Two side arms raise the leg cradle of an ankle therapy machine from its base and lock at set heights. Design the arm; 600 are needed a year. Distances are from its pivot.

- Pivot: a fixed bush, 9.92 mm across.
- Cradle hinge at 280 mm: an M8 rod passes through. A 10.4 mm spigot or a weld nut's pilot sits in the arm there.
- A cross bar joins both arms at 140 mm, by an M6 screw.
- Lock: a sprung blade, a 6 mm round with two flats 3.1 mm apart, enters from the side, 36 mm from the pivot and level with it on the cradle's side.
- Seven working heights 9° apart, the lowest with the arm 31° up, and a folded position 27° below that.
- A fixed 4 mm pin, 21 mm from the pivot and 7° above the blade's level, must end the travel at both extremes.
- Bending in the arm's plane: up to 40 N m.
- Wiped with disinfectant.

Every feature is a hole or an edge in one plane, so the arm is a flat laser-cut plate that needs no tool. Stainless 304 takes the disinfectant without a coating that the blade would scrape off.

The plate is 4.76 mm thick and 25 mm wide. Its weakest section is at the 10.5 mm hinge hole, where 40 N m gives 40,000 / 459 mm³ = 87 MPa.

Round the pivot the plate widens into a sector of 43 mm radius, which holds seven radial slots and the separate one for folding. Each slot is 3.4 mm wide, 0.3 mm more than the blade. That should let the blade drop in, but as drawn it may jam: its corners reach into the slot's round ends, where only 0.14 mm is free, and a blade that sits 0.18 mm off along the slot has no room at all. Laser cutting, good to about 0.1 mm, and the pivot's clearance can use that up. The slots must be 9 mm long instead of 7.5 mm, which puts the corners between straight sides and still leaves 2.5 mm to the rim. The full 0.3 mm then costs about 2.3 mm of play at the hinge.

A curved slot, 4.3 mm wide, runs 81° round the pivot for the stop pin: 54° of working travel plus 27° to fold. The 10 mm pivot hole is reamed, as it is the only running fit. A 3.4 mm hole lies on the middle line.

CAD program (build123d, mm):

```python
"""Strut. Origin on the pivot; the arm is drawn level, along -x with y up, and stands 31° higher in its lowest working slot. The sector carries the index slots."""

import math
from build123d import *

PLATE = 4.76
CLEAR = {2: 2.2, 3: 3.4, 4: 4.5, 5: 5.5, 6: 6.6, 8: 9}
STRUT_L = 280
STRUT_W = 25
STRUT_ANGLE = 31
SECTOR_R, INDEX_R, INDEX_PITCH, INDEX_COUNT, INDEX_SLOT = 43, 36, 9, 7, (7.5, 3.4)
HEIGHT_UP, HEIGHT_DOWN = INDEX_PITCH * (INDEX_COUNT - 1), 27  # both from the lowest working slot; one slot apart from the rest holds the struts folded for carrying
STOP_R, STOP_D, STOP_ANGLE = 21, 4, 146  # STOP_ANGLE: the upper end of the curved slot, with the arm 31° up
SMALL_HOLE_AT, SMALL_HOLE_D = 46, 3.4  # on the strut's middle line
PIVOT_D = 10
BAR_AT = 140
TIE_HOLE = 10.5


def polar(r, degrees):
    return r * math.cos(math.radians(degrees)), r * math.sin(math.radians(degrees))


first, half = 180 + STRUT_ANGLE, STRUT_W / 2
with BuildPart() as part:
    with BuildSketch() as face:
        with Locations((-STRUT_L / 2, 0)):
            SlotCenterToCenter(STRUT_L, STRUT_W)
        with BuildLine():
            rim = CenterArc((0, 0), SECTOR_R, 180, STRUT_ANGLE + HEIGHT_UP + INDEX_PITCH)
            Polyline(rim @ 1, polar(half, -20), (0, 0), rim @ 0)
        make_face()
        fillet(face.vertices().sort_by_distance(rim @ 1)[0], 4)
        fillet(face.vertices().sort_by_distance((-SECTOR_R, -half))[0], 3)
        with PolarLocations(INDEX_R, INDEX_COUNT, first, HEIGHT_UP, endpoint=True):
            SlotOverall(*INDEX_SLOT, mode=Mode.SUBTRACT)
        with PolarLocations(INDEX_R, 1, first - HEIGHT_DOWN):
            SlotOverall(*INDEX_SLOT, mode=Mode.SUBTRACT)
        with BuildLine(mode=Mode.PRIVATE) as track:
            CenterArc((0, 0), STOP_R, STOP_ANGLE + STRUT_ANGLE, HEIGHT_DOWN + HEIGHT_UP)
        SlotArc(track.wire(), STOP_D + 0.3, mode=Mode.SUBTRACT)
        for at, d in ((0, PIVOT_D), (SMALL_HOLE_AT, SMALL_HOLE_D), (BAR_AT, CLEAR[6]), (STRUT_L, TIE_HOLE)):
            with Locations((-at, 0)):
                Circle(d / 2, mode=Mode.SUBTRACT)
    extrude(amount=PLATE)

result = part.part
```
